A split gear in a robot's forearm drive loses its play when one half is turned slightly against the other. This part does the turning, once, at assembly.

- It works 75 mm from the gear's axis; the teeth lie at 112 mm.
- Fixed half: a slot 12 mm wide, 16 mm long radially and 7.2 mm deep, open toward the ring.
- Moving ring: 16.5 mm thick, lying on that face, with a reamed 10 mm hole.
- Play to take up: 0.2 mm at the teeth, either way.
- A fitter reaches it only from the ring's side, with a long socket key, and must then lock it there.
- A 3 mm washer and an M6 nut are stocked for this.
- Eight screws carry the working load afterwards.
- Runs in oil; 400 a year.

Taking up 0.2 mm at the teeth means 0.13 mm at 75 mm radius. With a throw of 0.5 mm that is a turn of about 15 degrees: fine enough to feel the play vanish, with plenty in hand for worn cutters.

The cam is 11.92 mm across and 7 mm long, so it slides in the slot with 0.2 mm left under it. The 9.96 mm journal turns in the ring. It is 15 mm long, shorter than the ring is thick, so the nut clamps the ring between washer and cam and locks the setting.

An M6 stud 16 mm long follows. Its last 5 mm has two flats 4 mm apart, which the key can hold while the nut is turned round it.

I turn it from 42CrMo4 because those flats on a 6 mm stud take all the fitter's torque. The blank is turned and threaded from bar, then the offset cam and the flats are milled.

The model, in CadQuery:

```python
"""Eccentric."""

import cadquery as cq

LEAD_IN = 0.5  # chamfer on seats and shaft ends
PILOT_PLAY = 0.04  # taken off a spigot

ECCENTRIC_CAM, ECCENTRIC_JOURNAL, ECCENTRIC_THROW = (12, 7), (10, 15), 0.5  # the cam lies in a slot of the wheel, the journal in the ring
ECCENTRIC_STUD = (6, 16)
ECCENTRIC_FLATS = (4, 5)  # for a socket key: across, long

shoulder = ECCENTRIC_CAM[1] + ECCENTRIC_JOURNAL[1]
length = shoulder + ECCENTRIC_STUD[1]

cam = (
    cq.Workplane("XY", origin=(ECCENTRIC_THROW, 0, 0))
    .circle(ECCENTRIC_CAM[0] / 2 - PILOT_PLAY)
    .extrude(ECCENTRIC_CAM[1])
)
journal = (
    cq.Workplane("XY", origin=(0, 0, ECCENTRIC_CAM[1]))
    .circle((ECCENTRIC_JOURNAL[0] - PILOT_PLAY) / 2)
    .extrude(ECCENTRIC_JOURNAL[1])
    .faces(">Z").edges().chamfer(LEAD_IN)
)
stud = (
    cq.Workplane("XY", origin=(0, 0, shoulder))
    .circle(ECCENTRIC_STUD[0] / 2)
    .extrude(ECCENTRIC_STUD[1])
    .faces(">Z").edges().chamfer(LEAD_IN)
)
flats = (
    cq.Workplane("XY", origin=(0, 0, length - ECCENTRIC_FLATS[1]))
    .pushPoints([(0, side * ECCENTRIC_FLATS[0]) for side in (-1, 1)])
    .rect(ECCENTRIC_STUD[0] + 2, ECCENTRIC_FLATS[0])
    .extrude(ECCENTRIC_FLATS[1] + 1)
)

result = cam.union(journal).union(stud).cut(flats)
```
